Each track unit of a small field robot has two parallel side plates that carry the two bearings of one drive shaft. This part holds the plates apart and sets them in line.

- The plates are 6.35 mm thick, with 104 mm between their inner faces.
- Each track unit has two of these parts, 540 mm apart. Each plate has a 12 mm hole for each of them, bored in the same set-up as the seat of its bearing housing. The two holes for one part share one axis.
- The outer plate must come off for a belt change and return to the same place.
- Load: 150 N across the axis, from one plate to the other.
- A turning sprocket passes 30 mm from the axis; stay within 25 mm of it.
- Nothing may stand more than 12 mm proud of the plates' outer faces.
- Mud and water reach it.
- 80 are needed a year.

Two jobs meet here: spacing and alignment. A 16 mm bar of 6061 does the first with shoulders 104 mm apart. An 11.95 mm spigot at each end does the second in the 12 mm holes. The outer plate could still turn about one spigot; the second spacer, 540 mm away, stops that, so the plate returns to place after every belt change.

The spigots are 5.5 mm long, 0.85 mm less than the plate. A washer can therefore clamp the plate on the shoulder instead of bottoming on the spigot. Each end has an M8 thread 20 mm deep, which leaves 2 mm of wall in the spigot.

With 150 N across 104 mm and both ends clamped, the moment is 7.8 N m. That is about 21 MPa in the tapped 16 mm section.

Turning gives spigots and shoulders true to one axis. A 4 mm cross hole in the middle takes a bar that holds the piece while its screws are turned. The spigots' ends are chamfered 0.6 mm to find the holes.

The model, in OpenSCAD:

```openscad
// Locating spacer.

$fn = 96;

PITCH = 1.25;  // M8
CORE = 6.8;
FRAME_GAP = 104;
SPACER_D = 16;
SPACER_THREAD = 18;
TOMMY_HOLE = 4;
LOCATOR_SPIGOT = [12, 5.5];
eps = 0.01;

r = SPACER_D / 2;
seat = LOCATOR_SPIGOT[0] / 2 - 0.025;
end = FRAME_GAP / 2 + LOCATOR_SPIGOT[1];
half = [
    [0, end],
    [seat - 0.6, end],
    [seat, end - 0.6],
    [seat, FRAME_GAP / 2],
    [r, FRAME_GAP / 2]
];

function tap_drill_depth(depth) = depth + 3 * PITCH;

// Blind thread down from z = 0, with the tap drill's run-out and point.
module tap(m, depth) {
    drilled = tap_drill_depth(depth);
    rotate_extrude()
        polygon([
            [0, eps],
            [m / 2, eps],
            [m / 2, -depth],
            [CORE / 2, -depth],
            [CORE / 2, -drilled],
            [0, -drilled - 0.3 * CORE]
        ]);
}

// A cross hole for a bar that holds the piece while its screws are turned.
module tommy_hole(z) {
    translate([0, 0, z])
        rotate([0, 90, 0])
            cylinder(d = TOMMY_HOLE, h = SPACER_D + 2 * eps, center = true);
}

difference() {
    rotate_extrude()
        polygon(concat(
            half,
            [for (i = [len(half) - 1 : -1 : 0]) [half[i][0], -half[i][1]]]
        ));

    for (turn = [0, 180])
        rotate([turn, 0, 0])
            translate([0, 0, end])
                tap(8, SPACER_THREAD + 2);

    tommy_hole(0);
}
```
